A toothed belt links two adjusting screws in a taping machine's base, and needs an idler on its back to take up the slack. The belt is 9 mm wide and turns only when someone sets the tape width by hand.

Datum is the axis of the nearer pulley, pitch diameter 22.9 mm. The idler's axis is 45 mm to the side and 13 mm higher. Without the idler, the back of the upper strand runs 12.3 mm above the datum, and the loop is 1 mm too long. The far pulley is 713.5 mm away. The idler turns on a shoulder screw, 4.96 mm in diameter and 20 mm long, between a flat arm and the screw's 9 mm head. The belt's middle is 11.9 mm from the arm.

Belt pull is 90 N at most and presses on the idler with about 20 N. No lubrication. 150 a year.

The slack sets the diameter. To use up 1 mm within 45 mm, the belt must be pushed down by about the square root of 2 x 45 x 1, or 9.5 mm. An idler of 20 mm on that axis reaches down to 3 mm above the datum, which is 9.3 mm. It is also close to the pulleys' size, so the belt bends little tighter there.

It runs dry, slowly and under 20 N, which on a 5 x 19.6 mm bore is only 0.2 MPa. Plain acetal does that without a bearing or a bush, and it is turned from bar in one chucking.

The bore is 5.1 mm, for 0.14 mm of play on the shoulder. The length is 19.6 mm, which leaves 0.4 mm between arm and screw head. The 9 mm belt then has idler to spare on both sides, so no flanges are needed. Both rims are chamfered by 0.5 mm.

The part in FreeCAD (millimetres):

```python
"""Belt idler. z runs along its own axis, 45 mm to the side of the datum and 13 mm above it; z = 0 is the end at the arm."""

import FreeCAD as App
import Part
from FreeCAD import Vector

IDLER_D = 20
IDLER_BORE = 5.1
IDLER_L = 19.6

d = IDLER_D
bore = IDLER_BORE
length = IDLER_L
edge = 0.5

piece = Part.makeCylinder(d / 2, length)
rims = [e for e in piece.Edges if isinstance(e.Curve, Part.Circle)]
piece = piece.makeChamfer(edge, rims)
piece = piece.cut(Part.makeCylinder(bore / 2, length + 2, Vector(0, 0, -1)))

result = piece
Part.show(result)
```
